Behind each outer cable terminal of a 400 A switch, something must keep an M10 nut from turning or falling out, and insulate the bolt's tip from an earthed plate. Sizes are in mm from the bolt's axis and the back face of the switch's base; the plate lies 1.5 behind that face.

- Nut: 16 across flats, 8.4 high, clamped against the underside of a copper tail at height 23.
- Tail: 30 wide, 4 thick. Cable lugs wider than the tail lie on it.
- Bolt tip: down to height 6.2 when no lug is fitted.
- Base: floor top at height 3, with a round-ended notch 20 wide about the axis. Two upright keys, 2.5 thick, stand 17.05 to each side, up to height 9, from 8.1 inward to 15.7 outward.
- Room: 42.6 wide, 10.7 inward, 20 outward.
- Tightening torque: 20 Nm.
- Need: 80,000 a year.

A nut trap that also insulates is a job for plastic: PA6-GF30 V0, injection moulded with even walls.

The trap is a hexagon 16.4 mm across flats and 8.6 mm deep. The nut is 8.4 mm high, so it can rise against the copper and no plastic is squeezed in the clamp. A 13 mm bore below it leaves a ledge that carries the nut when the bolt is out.

The bore runs down into a round foot of 18.5 mm that fills the base's notch. Its closed bottom is 2.5 mm thick, and the longest bolt tip stops 3.7 mm above it.

The body is 42 mm wide and hollow, with 2 mm side walls that drop over the two keys. The tail above then keeps it from lifting. Two ribs rise beside the tail to height 26.5. They end 0.5 mm below its top, so a wide lug lies flat on copper.

The model, in OpenSCAD:

```openscad
// Nut holder. Traps the terminal nut; the contact's tail keeps it on the base's keys, and its closed foot insulates the bolt's tip.
// The bolt's axis stands at x = 0, y = 105, and y grows outward; z is the height from the back face of the base.

$fn = 96;
eps = 0.01;

DRAFT = 0.5;
WALL = 2.5;
PLAY = 0.3;
INSIDE_R = 1;
ENDS = [-1, 1];
FLOOR = 3;
SPRING_SEAT = 21;
KEEPER_W = 3.5;
KEEPER_TOP = 26.5;
TAIL_W = 30;
TERMINAL_Y = 105;
SPRING_T = 2;
CONTACT_Z = SPRING_SEAT + SPRING_T;
KEEPER_X = (TAIL_W + KEEPER_W) / 2 + PLAY;
HOLDER_Y = [94.6, 123];
HOLDER_W = 42;
HOLDER_WALL = 2;
HOLLOW_Y = [HOLDER_Y[0] + HOLDER_WALL, HOLDER_Y[1] - HOLDER_WALL];
FOOT_D = 18.5;
FOOT_BORE = 13;
HEX_AF = 16;
NUT_H = 8.4;

centre = [0, TERMINAL_Y];
nut_seat = CONTACT_Z - NUT_H - 0.2;

function about(middle, half) = [middle - half, middle + half];

// How far a drafted side leans in between z[0] and z[1].
function lean(z) = abs(z[1] - z[0]) * tan(DRAFT);

// A block that has its size at z[0] and narrows up to z[1].
module block(x, y, z) {
    w = x[1] - x[0];
    l = y[1] - y[0];
    translate([(x[0] + x[1]) / 2, (y[0] + y[1]) / 2, z[0]])
        linear_extrude(height = z[1] - z[0], scale = [1 - 2 * lean(z) / w, 1 - 2 * lean(z) / l])
            square([w, l], center = true);
}

// The same with rounded upright edges.
module rounded_block(x, y, z, radius) {
    hull()
        for (cx = [x[0] + radius, x[1] - radius], cy = [y[0] + radius, y[1] - radius])
            translate([cx, cy, z[0]])
                cylinder(h = z[1] - z[0], r1 = radius, r2 = radius - lean(z));
}

// A round post that has its diameter at z[0] and narrows down to z[1].
module post(at, d, z) {
    translate([at[0], at[1], z[1]])
        cylinder(h = z[0] - z[1], r1 = d / 2 - lean(z), r2 = d / 2);
}

// A hexagonal post, af across its flats at z[0], that narrows down to z[1].
module hex_post(at, af, z) {
    translate([at[0], at[1], z[1]])
        cylinder(h = z[0] - z[1], r1 = (af / 2 - lean(z)) / cos(30), r2 = af / 2 / cos(30), $fn = 6);
}

module holder() {
    difference() {
        union() {
            difference() {
                block(about(0, HOLDER_W / 2), HOLDER_Y, [FLOOR, CONTACT_Z]);
                rounded_block(about(0, HOLDER_W / 2 - HOLDER_WALL), HOLLOW_Y,
                              [FLOOR - eps, CONTACT_Z - WALL], INSIDE_R);
            }
            // collar
            hex_post(centre, HEX_AF + 4, [CONTACT_Z - WALL + eps, nut_seat - 2]);
            // foot
            post(centre, FOOT_D, [nut_seat - 2 + eps, 0]);
        }
        // trap
        hex_post(centre, HEX_AF + 0.4, [CONTACT_Z + eps, nut_seat]);
        post(centre, FOOT_BORE, [nut_seat + eps, WALL]);
    }
    for (side = ENDS)
        block(about(side * KEEPER_X, KEEPER_W / 2), [HOLDER_Y[0] + 1, HOLDER_Y[1] - 1],
              [CONTACT_Z - eps, KEEPER_TOP]);
}

holder();
```
